- The ground contact of a drone's leg, between the tips of two aluminium plates.
- An M3 bolt crosses both plates and the foot. At the bolt's axis the plates' inner faces are 10.45 mm apart; they close in by 1.4° each towards the ground.
- The plates reach 5.5 mm below the bolt's axis and must not touch the ground.
- Load: 145 N upward in a hard landing, on grass, gravel or concrete. The foot may scrape sideways.
- Needed: 300 a year. It should be easy to see against the ground.

Scraping on concrete calls for something tough and slippery that can be replaced, so the foot is a disc of red acetal. At 300 a year it is turned from rod, one side in each chucking, which needs no mould.

The disc is 26 mm in diameter and holds the plates' tips 7.5 mm off the ground. It is 9 mm wide: where the plates end, their gap has closed to about 10.2 mm, so 0.6 mm stays free on each side. An 8 mm boss, 10.4 mm long, fills the gap at the bolt, and the plates clamp on that and not on the rim.

The rim's edges have 3.5 mm radii, so the foot slides over a stone without catching. The 3.2 mm bore spreads 145 N along the bolt at under 5 MPa. Six 2.5 mm holes are drilled in a ring round the boss.

CAD program (CadQuery, mm):

```python
"""Foot."""

import math
import cadquery as cq

M3_CLOSE = 3.2
CLAMP_H = 28
LEG_Z = 372
FOOT_D = 26
FOOT_W = 9
FOOT_BOSS = 8
FOOT_HOLES, FOOT_HOLE_D, FOOT_HOLE_R = 6, 2.5, 7
LEG_DROP = LEG_Z - FOOT_D / 2
LEG_LEAN = 1.4  # the two plates of a leg close in towards the foot


def leg_gap(drop):
    """Half the room between a leg's plates, so far under the leg tube."""
    return CLAMP_H / 2 - drop * math.tan(math.radians(LEG_LEAN))


HEAD_SEAT = 0.04  # a head or spacer end stands this far off a leaning leg plate at its centre
FOOT_L = round(2 * (leg_gap(LEG_DROP) - HEAD_SEAT), 1)

boss = cq.Workplane("XY").cylinder(FOOT_L, FOOT_BOSS / 2)

foot = (
    cq.Workplane("XY")
    .cylinder(FOOT_W, FOOT_D / 2)
    .edges("%CIRCLE")
    .fillet(3.5)
    .union(boss)
    .faces(">Z")
    .workplane(origin=(0, 0, 0))
    .hole(M3_CLOSE)
    .faces(">Z")
    .workplane(origin=(0, 0, 0))
    .polarArray(FOOT_HOLE_R, 0, 360, FOOT_HOLES)
    .hole(FOOT_HOLE_D)
)

result = foot
```
